The housing hangs on a palletizing arm's tip and carries an upright tool drive. From the pivot's centre (X forward, Y up, Z right):

- The tip is 120 mm round and 128 mm wide. Its arm slopes from 20° up to 120° down.
- Flanged journals enter from both sides: 50 mm seats, 82 mm flanges, four M6 on 69 mm, under 90 mm caps.
- The drive is screwed on from below at X 220, Y −175.5: 166 mm pilot, twelve M8 on 184 mm. Its 130 mm square motor rises to Y 50, with a terminal box on the left out to Z −93. The box's three cables, up to 10 mm thick, come up from below at X 96. The drive's grease plug sits in its side at Y −164.5, 15° to the right of forward, and must stay within reach.
- A levelling rod's 40 mm pin sits 34 mm deep in a face at X 230, Y 193, Z 115.
- A hose post takes two M8 at X 268, Z 97, Y 92 and 140.

The drive carries 110 kg, doubled in stops; the rod pulls up to 6 kN. Wash water reaches everything. 400 a year.

Every kilogram here is carried at the end of the arm, so I choose aluminium A356. The shape joins two ears, a drive ring and a tower for the rod's pin, which suits a cored sand casting at 400 a year.

The ears begin 70 mm from the middle, 6 mm clear of the arm's tip, and are 38 mm thick. A 16 mm recess takes each journal's flange and cap, and 22 mm remain as journal seat. Both seats are finished in one holding so that they line up.

Two separate ears would spread under side loads and upset the bearings between them. A cast bridge under the tip ties them together. It is hollowed to a 66 mm radius and so passes the 60 mm tip with 6 mm to spare.

The tower rises from the right ear to the rod's pin. The pin's seat ends in a 10 mm floor, through which a screw draws the pin home. The space over the drive ring stays open, so the motor goes in from above.

The part in FreeCAD (millimetres):

```python
"""Wrist housing."""

import math
import FreeCAD as App
import Part
from FreeCAD import Vector

TOOL_X, TOOL_DROP = 220, 251.5  # tool flange from the wrist pivot
FRONT_LEG = (300, 40)
DRAFT, STOCK, LEAD_IN = 1.5, 3, 0.5
PITCH = {3: 0.5, 4: 0.7, 5: 0.8, 6: 1, 8: 1.25, 10: 1.5, 12: 1.75, 16: 2, 20: 2.5, 24: 3}
CLEAR = {3: 3.4, 4: 4.5, 5: 5.5, 6: 6.6, 8: 9, 10: 11, 12: 13.5, 16: 17.5, 24: 25}
PX = (1, 0, 0)
PY = (0, 1, 0)
NY = (0, -1, 0)
PZ = (0, 0, 1)
NZ = (0, 0, -1)
ORIGIN = [(0, 0)]


def polar(r, degrees, about=(0, 0)):
    return (about[0] + r * math.cos(math.radians(degrees)), about[1] + r * math.sin(math.radians(degrees)))


def circle_of(count, pcd, first=0, about=(0, 0)):
    return [polar(pcd / 2, first + 360 * k / count, about) for k in range(count)]


FRONT_PIN = polar(*FRONT_LEG)
WRIST_GEAR_FLANGE_TO, WRIST_GEAR_PCD, WRIST_GEAR_SCREWS = 44, 184, 12
GREASE_IN = (345, 65)
LINK_FRONT_FACE = 163
EYE_W = 42
ROD_GAP = 3
ROD_PIN_D = 40
ROD_PIN_DEPTH = 34
ROD_PIN_FLOOR = 10  # a screw through it draws the pin down in its seat
WRIST_LUG_FACE = LINK_FRONT_FACE - EYE_W - 2 * ROD_GAP
EAR_IN = 70
EAR_OUT = 108
EAR_FLOOR = 92
WRIST_JOURNAL_D = 50
WRIST_CAP_D = 90
WRIST_JOURNAL_SCREWS = circle_of(4, 69, 45)
DISC_T = 22
WRIST_OUT = DISC_T - TOOL_DROP
WRIST_COVER_T = 10
WRIST_COVER_D = 166
WRIST_COVER_SEAT = 96
WRIST_SEAT = WRIST_OUT + WRIST_GEAR_FLANGE_TO + WRIST_COVER_T
POST_X = 268
POST_Z = 97
POST_FROM = 72
POST_SCREWS = (92, 140)
WRIST_DATUM_D = 6


def belt(circles, z, inset=0):
    """The wire of a belt laid anticlockwise round circles (x, y, r); a negative r is a hollow."""
    following = circles[1:] + circles[:1]
    headings = [math.degrees(math.atan2(y1 - y0, x1 - x0) - math.asin((r1 - r0) / math.hypot(x1 - x0, y1 - y0)))
                for (x0, y0, r0), (x1, y1, r1) in zip(circles, following)]
    edges = []
    for k, ((x, y, r), (x1, y1, r1)) in enumerate(zip(circles, following)):
        before, after = headings[k - 1], headings[k]
        centre = Vector(x, y, z)
        start = Vector(*polar(r - inset, before - 90, (x, y)), z)
        end = Vector(*polar(r - inset, after - 90, (x, y)), z)
        if r > 0:
            turn = (after - before) % 360
            edges.append(Part.makeCircle(r - inset, centre, Vector(0, 0, 1), before - 90, before - 90 + turn))
        else:
            hollow = Part.Circle(centre, Vector(0, 0, -1), inset - r)
            edges.append(hollow.toShape(hollow.parameter(start), hollow.parameter(end)))
        edges.append(Part.makeLine(end, Vector(*polar(r1 - inset, after - 90, (x1, y1)), z)))
    return Part.Wire(edges)


def oblong(x0, y0, x1, y1, r):
    return [(x0 + r, y0 + r, r), (x1 - r, y0 + r, r), (x1 - r, y1 - r, r), (x0 + r, y1 - r, r)]


def drafted(circles, parting, *ends, edge=0, draft=DRAFT):
    """A belt drawn from the parting to one end or two, with draft, and with its far edges rounded."""
    halves = []
    for end in ends:
        inset = abs(end - parting) * math.tan(math.radians(draft))
        half = Part.makeLoft([belt(circles, parting), belt(circles, end, inset)], True, True)
        if edge:
            half = half.makeFillet(edge, [e for e in half.Edges if all(abs(v.Z - end) < 1e-4 for v in e.Vertexes)])
        halves.append(half)
    return halves[0].fuse(halves[1]) if len(halves) > 1 else halves[0]


def drafted_disc(d, at, parting, end, draft=DRAFT):
    height = abs(end - parting)
    way = Vector(0, 0, 1 if end > parting else -1)
    return Part.makeCone(d / 2, d / 2 - height * math.tan(math.radians(draft)), height, Vector(*at, parting), way)


def peg(d, length, start, way):
    return Part.makeCylinder(d / 2, length, Vector(*start), Vector(*way))


def at_z(z, spots=ORIGIN):
    return [(x, y, z) for x, y in spots]


def at_y(y, spots=ORIGIN):
    return [(x, y, z) for x, z in spots]


def radial_upright(d, degrees, y, x=0):
    """Way and spot of a hole in the side of a round about Y; degrees run from X toward -Z."""
    return at_y(0, [polar(1, -degrees)])[0], at_y(y, [polar(d / 2, -degrees, (x, 0))])


def tap_drill(d, depth):
    """Diameter and depth of the hole under a thread."""
    pitch = PITCH[d]
    return round(d - pitch + 0.01, 1), depth + math.ceil(2 * pitch)


def reamer_drill(d):
    """Diameter of the hole that is drilled for a reamer."""
    return d - (0.2 if d < 13 else 0.5)


def turned(profile, way, spots):
    """A turned cutter at each spot, from its half profile (radius, height); way leads out of the metal."""
    points = [Vector(x, 0, z) for x, z in profile]
    tool = Part.Face(Part.makePolygon(points + points[:1])).revolve(Vector(0, 0, 0), Vector(0, 0, 1), 360)
    turn = App.Rotation(Vector(0, 0, 1), Vector(*way))
    return [tool.transformed(App.Placement(Vector(*spot), turn).toMatrix()) for spot in spots]


def face(way, spots, d, depth=STOCK):
    return turned([(0, 1 + depth), (d / 2, 1 + depth), (d / 2, 0), (0, 0)], way, spots)


def bore(way, spots, d, depth):
    r = d / 2
    return turned([(0, 0), (r + LEAD_IN, 0), (r, -LEAD_IN), (r, -depth), (0, -depth)], way, spots)


def ream(way, spots, d, depth):
    r, core = d / 2, reamer_drill(d) / 2
    return turned([(0, 0), (r, 0), (r, -depth), (core, -depth), (0, -depth - 0.6 * core)], way, spots)


def tap(way, spots, d, depth):
    r = d / 2
    core, drilled = tap_drill(d, depth)
    return turned([(0, 0), (r, 0), (r, -depth), (core / 2, -depth), (core / 2, -drilled), (0, -drilled - 0.3 * core)], way, spots)


def drill(way, spots, d, depth):
    r = d / 2
    return turned([(0, 0), (r, 0), (r, -depth), (0, -depth - 0.6 * r)], way, spots)


def flat_x(spot, size, depth):
    """The room over a milled flat that faces +X."""
    x, y, z = spot
    room = Part.makeBox(depth + 1, size[0], size[1], Vector(x, y - size[0] / 2, z - size[1] / 2))
    return [room.makeFillet(9.5, [e for e in room.Edges if e.BoundBox.XLength > 1])]


SIDES = (("right", 1, PZ), ("left", -1, NZ))


def upright_round(d, y0, y1, x=0):
    """A round about Y whose end faces fall away from the parting."""
    slope = math.tan(math.radians(1))
    fall = d / 2 * slope
    h = d / 2 + 1
    low, high = y0 - fall, y1 + fall
    outline = [(low, 0), (low + h * slope, -h), (high - h * slope, -h), (high, 0), (high - h * slope, h), (low + h * slope, h), (low, 0)]
    ends = Part.Face(Part.makePolygon([Vector(x - d, y, z) for y, z in outline])).extrude(Vector(2 * d, 0, 0))
    return peg(d, y1 - y0 + 2 * fall + 2, (x, y0 - fall - 1, 0), PY).common(ends)


def case_holes(about=(0, 0)):
    return circle_of(WRIST_GEAR_SCREWS, WRIST_GEAR_PCD, 0, about)


def rod_pin_cuts(name, spot, face_z, side, stock=0):
    """The seat of a levelling rod's pin and the screw behind it; stock is what is milled off under the screw's head."""
    floor = face_z - side * ROD_PIN_DEPTH
    cuts = {f"{name} pin seat": bore((0, 0, side), at_z(face_z, [spot]), ROD_PIN_D, ROD_PIN_DEPTH),
            f"{name} pin screw": drill((0, 0, side), at_z(floor, [spot]), CLEAR[10], ROD_PIN_FLOOR + 1)}
    if stock:
        cuts[f"{name} screw seat"] = face((0, 0, -side), at_z(floor - side * ROD_PIN_FLOOR, [spot]), 24, stock)
    return cuts


WRIST_RING_D, WRIST_DECK, WRIST_DATUM = 216, -149, 180 / WRIST_GEAR_SCREWS
TOWER_BOSSES, TOWER_BOSS_FACE = [(220, 108), (188, 84), (220, 60)], EAR_IN - 3
BRIDGE_FRONT, BRIDGE_UNDER, BRIDGE_HOLLOW, BRIDGE_FILLET = 86, -116, 66, 4  # a bridge under the arm's tip ties the ears together


def wrist_housing_skin():
    ear = [(0, 0, 66), (128, -150, 20), (196, -156, 14), (150, -96, -30), (84, -10, 20)]
    tower = [(70, -20, 30), (140, -152, 16), (268, -152, 16), (*FRONT_PIN, 34), (190, 160, 22), (88, 66, -42)]
    pocket = [(56, -76, 7), (122, -126, 7), (84, -54, 7)]
    bridge = [(12, -75, 7), (58, BRIDGE_UNDER + 10, 10), (BRIDGE_FRONT - 10, BRIDGE_UNDER + 10, 10), (BRIDGE_FRONT - 12, -36, 12), (0, 0, -BRIDGE_HOLLOW)]

    skin = drafted(bridge, 0, -EAR_IN - 1, EAR_IN + 1, draft=1)
    skin = skin.fuse(drafted(ear, EAR_IN, EAR_OUT, edge=8))
    skin = skin.fuse(drafted(ear, -EAR_IN, -EAR_OUT, edge=8).cut(drafted(pocket, -EAR_OUT - 1, 8 - EAR_OUT, draft=10)))
    skin = skin.removeSplitter()

    # the edges where the bridge meets the ears
    corners = []
    for e in skin.Edges:
        box = e.BoundBox
        on_ear = all(abs(abs(v.Z) - EAR_IN) < 1e-3 for v in e.Vertexes) and box.ZLength < 1
        if on_ear and box.XMin > 0 and box.XMax < BRIDGE_FRONT + 2 and box.YMax < -20:
            corners.append(e)
    skin = skin.makeFillet(BRIDGE_FILLET, corners)

    for body in (
        upright_round(WRIST_RING_D, WRIST_SEAT - STOCK, WRIST_DECK - 2, TOOL_X),
        drafted(oblong(106, WRIST_SEAT + 3, 200, WRIST_DECK - 3, 6), 0, -EAR_OUT + 14, EAR_OUT - 14, draft=1),  # deck
        drafted(tower, EAR_IN, EAR_OUT - 10, edge=6),
        drafted_disc(72, FRONT_PIN, EAR_IN - 1, WRIST_LUG_FACE + STOCK),
        drafted(oblong(POST_X - 34, POST_FROM, POST_X + STOCK + 1, 158, 6), EAR_IN, WRIST_LUG_FACE - 2, edge=3),  # pad for the hose post
        *[drafted_disc(26, spot, EAR_IN + 1, TOWER_BOSS_FACE, draft=15) for spot in TOWER_BOSSES],
    ):
        skin = skin.fuse(body).removeSplitter()
    return skin


def wrist_housing_core():
    return [
        peg(2 * EAR_IN - 4, 60, (TOOL_X, WRIST_SEAT - 15, 0), PY),
        drafted_disc(WRIST_JOURNAL_D - 3, (0, 0), 0, -EAR_OUT - 20, draft=1),
        drafted_disc(WRIST_JOURNAL_D - 3, (0, 0), 0, EAR_OUT + 20, draft=1),
    ]


WRIST_HOUSING_CUTS = {
    "lug face": face(PZ, at_z(WRIST_LUG_FACE, [FRONT_PIN]), 76),
    **rod_pin_cuts("rod", FRONT_PIN, WRIST_LUG_FACE, 1, 2),
    "drive face": face(NY, [(TOOL_X, WRIST_SEAT, 0)], WRIST_RING_D + 6, 5),
    "drive seat": bore(NY, [(TOOL_X, WRIST_SEAT, 0)], WRIST_COVER_D, WRIST_OUT + WRIST_COVER_SEAT + 2 - WRIST_SEAT),
    "drive screws": tap(NY, at_y(WRIST_SEAT, case_holes((TOOL_X, 0))), 8, 17),
    "post face": flat_x((POST_X, 115, POST_Z - 2), (100, 76), 4),
    "post screws": tap(PX, [(POST_X, y, POST_Z) for y in POST_SCREWS], 8, 20),
    "way to the grease inlet": drill(*radial_upright(WRIST_RING_D, GREASE_IN[0], WRIST_OUT + GREASE_IN[1], TOOL_X), 12, (WRIST_RING_D - WRIST_COVER_D) / 2 + 1),
    "datum": ream(*radial_upright(WRIST_RING_D, WRIST_DATUM, WRIST_SEAT + 11, TOOL_X), WRIST_DATUM_D, 10),
    "equipment holes": tap(NZ, at_z(EAR_IN, [(228, 138), (198, 138)]), 6, 12),
    "bracket holes": tap(NZ, at_z(TOWER_BOSS_FACE, TOWER_BOSSES), 6, 12),
}
for name, side, way in SIDES:
    WRIST_HOUSING_CUTS.update({
        f"{name} cap seat": bore(way, at_z(side * EAR_OUT), WRIST_CAP_D, EAR_OUT - EAR_FLOOR),
        f"{name} journal seat": bore(way, at_z(side * EAR_FLOOR), WRIST_JOURNAL_D, EAR_FLOOR - EAR_IN + 1),
        f"{name} journal screws": tap(way, at_z(side * EAR_FLOOR, WRIST_JOURNAL_SCREWS), 6, 15),
    })

piece = wrist_housing_skin()
for body in wrist_housing_core():
    piece = piece.cut(body)
piece = piece.removeSplitter()
for tools in WRIST_HOUSING_CUTS.values():
    for tool in tools:
        piece = piece.cut(tool)

result = piece
Part.show(result)
```
